Inside our air gripper, this crosshead takes the rod's force to two rollers, which swing the jaws. Datum: midway between the roller axes, z up, axes along y at x ±13.

Rollers are 5.96 x 6 mm, on 4 x 11.8 needles fixed at both ends; a 6 mm jaw tongue straddles each. The crosshead slides 19.2 mm between walls 12 mm apart. The walls hold a guide way 19 mm (x) by 16.4 mm (y). The floor is 9 mm below the datum when closed.

From below comes a 9.98 mm rod with flats 7.9 apart, ending at z -5.5. It must not turn. An M5 stud rises from it and takes an 8 mm nut that clamps the joint. The jaws' hubs, radius 16.5, turn about x ±22, z 12 (closed), and come down over the middle. Beside the tongue, the jaws' flanks are cut away for 3.8 mm round the roller's path, and below it leave only heels of radius 6 about the pivots.

Worst case in gripping, at 7 bar: 481 N on one roller, of which 385 N is sideways; with the rod's lever, the guide way here takes 480 N. Greased; 1,000 a year.

The side load decides the form. Shoes stand out 2 mm on each cheek and run in the guide way, 18.9 mm long, so 0.05 mm clear at each end. Two faces of 2 x 7 mm carry 480 N at a mean of about 17 MPa.

Steel is needed for the thin eyes and the press fits: 42CrMo4 bar, milled and nickel plated. Shoes, forks and pin holes are cut in one set-up, so that both rollers sit square to the guide.

Each fork is 6.6 mm wide, 0.3 mm clear of the tongue on both sides, and leaves 2.65 mm cheeks. The pin holes are 3.98 mm for a press fit. The arms rise to the eyes, and the deck between them dips to z -2.2, which keeps it under the jaws' hubs and gives the nut a flat seat.

A socket 8 x 10.03 mm and 2.5 mm deep centres the rod and keys its flats, leaving 3.3 mm of steel under the nut.

The part in OpenSCAD (millimetres):

```openscad
// Driver.

$fn = 96;

EPS = 0.01;  // overlap of the cutters
EDGE = 0.3;  // broken edges and lead-ins
SLOT_W = 12;
PIVOT_X = 22;
GUIDE_L = 19;  // guide way in both cheeks, whose ends take the cam's side thrust
GUIDE_W = 16.4;
CAM_ARM = 9;
CAM_X = PIVOT_X - CAM_ARM;
TONGUE_W = 6;
CAM_PIN_HOLE = 3.98;
DRIVER_W = SLOT_W - 0.1;
DRIVER_WEB = 10;
FORK_W = TONGUE_W + 0.6;
DRIVER_FOOT = -8;
DRIVER_DECK = -2.2;  // the deck dips under the jaws' hubs
DECK_R = 5.5;
EYE_R = 3.5;
ARM_ANGLE = 40;  // the arms' slope clears the heels, and leads the shoes into the guide way
SHOE_L = GUIDE_L - 0.1;  // greased shoes on both cheeks, chamfered at the top
SHOE_W = GUIDE_W - 0.4;
SHOE_TOP = -0.5;
STOP_HOLE_D = 5.3;
ROD_NOMINAL = 10;
ROD_D = ROD_NOMINAL - 0.02;  // 10 f8 for the seal
SOCKET_W = 8;  // the driver's socket centres the rod's end and keys its flats
SOCKET_L = ROD_D + 0.05;
SOCKET_H = 2.5;
SOCKET_R = 1.8;

function polar(length, angle, start = [0, 0]) = start + length * [cos(angle), sin(angle)];

function arc(r, from, to, centre) =
    let (n = ceil($fn * abs(to - from) / 360))
    [for (i = [0:n]) polar(r, from + (to - from) * i / n, centre)];

// Two eyes on rising arms, seen along the pins.
module driver_outline() {
    eye = [CAM_X, 0];
    tangent = polar(EYE_R, ARM_ANGLE - 90, eye);
    foot = [tangent[0] - (tangent[1] - DRIVER_FOOT) / tan(ARM_ANGLE), DRIVER_FOOT];
    // The fillet between eye and deck touches both
    lean = asin((DRIVER_DECK + DECK_R) / (EYE_R + DECK_R));
    fillet_centre = polar(EYE_R + DECK_R, 180 - lean, eye);
    half = concat(
        [foot],
        arc(EYE_R, ARM_ANGLE - 90, 180 - lean, eye),
        // the eye's arc ends where this one starts
        [for (i = [1:24]) polar(DECK_R, -lean - (90 - lean) * i / 24, fillet_centre)]
    );
    polygon(concat(half, [for (i = [len(half) - 1:-1:0]) [-half[i][0], half[i][1]]]));
}

module shoe_outline() {
    x = SHOE_L / 2;
    intersection() {
        driver_outline();
        polygon([[-x, DRIVER_FOOT - EPS], [x, DRIVER_FOOT - EPS], [x, SHOE_TOP], [0, SHOE_TOP + x], [-x, SHOE_TOP]]);
    }
}

module across(width) {
    rotate([90, 0, 0]) linear_extrude(width, center = true) children();
}

module pin_hole() {
    rotate([90, 0, 0]) {
        cylinder(h = DRIVER_W + 2 * EPS, d = CAM_PIN_HOLE, center = true);
        translate([0, 0, DRIVER_W / 2 - EDGE])
            cylinder(h = EDGE + EPS, r1 = CAM_PIN_HOLE / 2, r2 = CAM_PIN_HOLE / 2 + EDGE + EPS);
    }
}

module socket_outline() {
    offset(r = SOCKET_R)
        square([SOCKET_W - 2 * SOCKET_R, SOCKET_L - 2 * SOCKET_R], center = true);
}

module socket() {
    translate([0, 0, -EPS]) linear_extrude(SOCKET_H + EPS) socket_outline();
    // Lead-in
    hull() {
        translate([0, 0, -EPS]) linear_extrude(EPS) offset(r = EDGE) socket_outline();
        linear_extrude(EDGE) socket_outline();
    }
}

// Crosshead with a fork for each jaw and a guide shoe on each cheek
difference() {
    union() {
        across(DRIVER_W) driver_outline();
        // Shoes
        across(SHOE_W) shoe_outline();
    }
    // Forks and pin holes
    for (angle = [0, 180])
        rotate([0, 0, angle])
            translate([DRIVER_WEB / 2, -FORK_W / 2, DRIVER_FOOT - EPS])
                cube([CAM_X, FORK_W, -2 * DRIVER_FOOT + EPS]);
    for (x = [-CAM_X, CAM_X])
        translate([x, 0, 0]) pin_hole();
    // Socket for the rod
    translate([0, 0, DRIVER_FOOT]) socket();
    translate([0, 0, DRIVER_FOOT - EPS]) cylinder(h = -DRIVER_FOOT + EPS, d = STOP_HOLE_D);
}
```
